Earth, neutral and line enter a power supply through this terminal housing. Heights count from the board, Y from the screw axes toward the wire, in mm.

- Three poles, 7.5 apart; wires up to 2.5 mm², axis at height 4.2
- In each pole a clamp cage, 4 wide and 4.4 long, rises by 2.5 to height 10.55 and must not turn. A skirt on its front, 1.9 wide, reaches Y 3.25 and, with the cage down, height 0.25; it shuts the entry below the rising cage.
- Contact bar: 2.2 wide, Y -4.4 to 3.25, top at 6.65. Its leg at Y -3.8 has wings 3.6 wide, 1.2 thick and 3 high, with barbs 3.9 across.
- Screw head: 4.2 across, top at 12.55. The screw stays captive; a 3.5 blade turns it with 0.5 N m.
- Cover around it: end wall at Y 4.4, leaning in to 4.25; ceiling at about 14
- Mains voltage, 50 °C cabinet
- 200,000 a year

I injection mould the housing in PA6 V0: it insulates, is flame retardant, and is tough enough for barbs to bite without cracking it.

Each pole has one pocket, open toward the board, so cage, contact and screw go in together from below. The pocket is 4.35 x 4.75 mm at the board and tapers slightly with the draft. Its flat walls keep the cage from turning. The slot for the contact's wings is 3.52 mm wide, so the 3.6 mm wings press in and their barbs hold.

The hole in the roof is 3.6 mm. The 3.5 mm blade passes, but the 4.2 mm head does not, so the screw cannot fall out. A funnel in front narrows to 2.4 x 2.5 mm and leads the wire into the open cage.

At 7.5 mm pitch, over 3 mm of solid plastic would lie between pockets, and it would sink. I core it out, which leaves walls of 0.7 to 1 mm beside the pockets, thinnest where the round passage for the screw head bulges out. Behind and above each core about 2.7 mm stays solid and may still sink a little, out of sight under the cover. A 1.1 mm bevel on the upper front edge leads the cover on.

CAD program (CadQuery, mm):

```python
"""Input block."""

import math

import cadquery as cq

DRAFT = 0.55
PLAY = 0.2
PORT_Z = 5.8
IN_POLES = 3
IN_PITCH = 7.5
PCB = 1.6
BLOCK_H, BLOCK_FRONT, BLOCK_BACK, BLOCK_END, BLOCK_MOUTH, BLOCK_ROOF, BLOCK_BEVEL = 13.9, 4.2, 5.4, 3, 3.6, 1.2, 1.2
ENTRY_Z, FUNNEL_L, FUNNEL_ANGLE, POCKET_PLAY = PORT_Z - PCB, 0.6, 35, 0.35
CAGE_W = 4
CAGE_L = 4.4
CAGE_T = 0.7
CAGE_R = 0.35
OPENING = 2.5
CONTACT_T = 1.2
CONTACT_W = 2.2
CONTACT_R = 1
WING_W = 3.6
WING_H = 3
SCREW_L = 4.5
HEAD_D = 4.2
CAGE_BORE = CAGE_W - 2 * CAGE_T
CONTACT_Z = ENTRY_Z + OPENING / 2
CONTACT_TIP = CAGE_L / 2 + CAGE_R + CAGE_T
CONTACT_TOP, TAIL_Y = CONTACT_Z + CONTACT_T, -CAGE_L / 2 - CONTACT_R - CONTACT_T / 2
GRIP = 0.08


def between(x0, x1, y0, y1):
    """A rectangle by its edges."""
    return cq.Workplane("XY").center((x0 + x1) / 2, (y0 + y1) / 2).rect(abs(x1 - x0), abs(y1 - y0))


def pole_room():
    """The pocket for one cage, contact and screw."""
    cage = (
        cq.Workplane("XY")
        .rect(CAGE_W + POCKET_PLAY, CAGE_L + POCKET_PLAY)
        .extrude(CONTACT_TOP + SCREW_L, taper=DRAFT)
    )
    contact = between(
        -CONTACT_W / 2 - PLAY, CONTACT_W / 2 + PLAY, TAIL_Y - CONTACT_T / 2 - 0.1, CONTACT_TIP + PLAY
    ).extrude(CONTACT_TOP, taper=DRAFT)
    wings = (
        cq.Workplane("XY")
        .center(0, TAIL_Y)
        .box(WING_W - GRIP, CONTACT_T, WING_H, centered=(True, True, False))
    )
    head = cq.Workplane("XY").circle((HEAD_D + POCKET_PLAY) / 2).extrude(BLOCK_H - BLOCK_ROOF, taper=DRAFT)
    return cage.union(contact).union(wings).union(head)


def wire_entry():
    """A funnel down to the size of the open cage."""
    plane = cq.Plane(origin=(0, BLOCK_FRONT - FUNNEL_L, ENTRY_Z), xDir=(-1, 0, 0), normal=(0, 1, 0))
    flare = 2 * FUNNEL_L * math.tan(math.radians(FUNNEL_ANGLE))
    funnel = (
        cq.Workplane(plane)
        .rect(CAGE_BORE - PLAY, OPENING)
        .workplane(offset=FUNNEL_L)
        .rect(CAGE_BORE - PLAY + flare, OPENING + flare)
        .loft(ruled=True)
    )
    throat = cq.Workplane(plane).rect(CAGE_BORE - PLAY, OPENING).extrude(-FUNNEL_L)
    return funnel.union(throat)


poles = IN_POLES
pitch = IN_PITCH

length = (poles - 1) * pitch + 2 * BLOCK_END
block = between(-length / 2, length / 2, -BLOCK_BACK, BLOCK_FRONT).extrude(BLOCK_H, taper=DRAFT)
# this bevel leads the cap on
bevel = cq.Workplane("YZ").center(BLOCK_FRONT, BLOCK_H).polygon(4, 2 * BLOCK_BEVEL).extrude(length, both=True)
block = block.cut(bevel)

room = pole_room().union(wire_entry()).val()
places = [((i - (poles - 1) / 2) * pitch, 0) for i in range(poles)]
for x, y in places:
    block = block.cut(cq.Workplane(obj=room.moved(cq.Location((x, y, 0)))))
block = block.cut(cq.Workplane("XY").pushPoints(places).circle(BLOCK_MOUTH / 2).extrude(BLOCK_H + 1))

if pitch > 2 * BLOCK_END:  # cored out between wide-set poles
    cores = (
        cq.Workplane("XY")
        .rarray(pitch, pitch, poles - 1, 1)
        .rect(pitch - 2 * BLOCK_END, CAGE_L + 1)
        .extrude(CONTACT_TOP + SCREW_L, taper=DRAFT)
    )
    block = block.cut(cores)

result = block
```
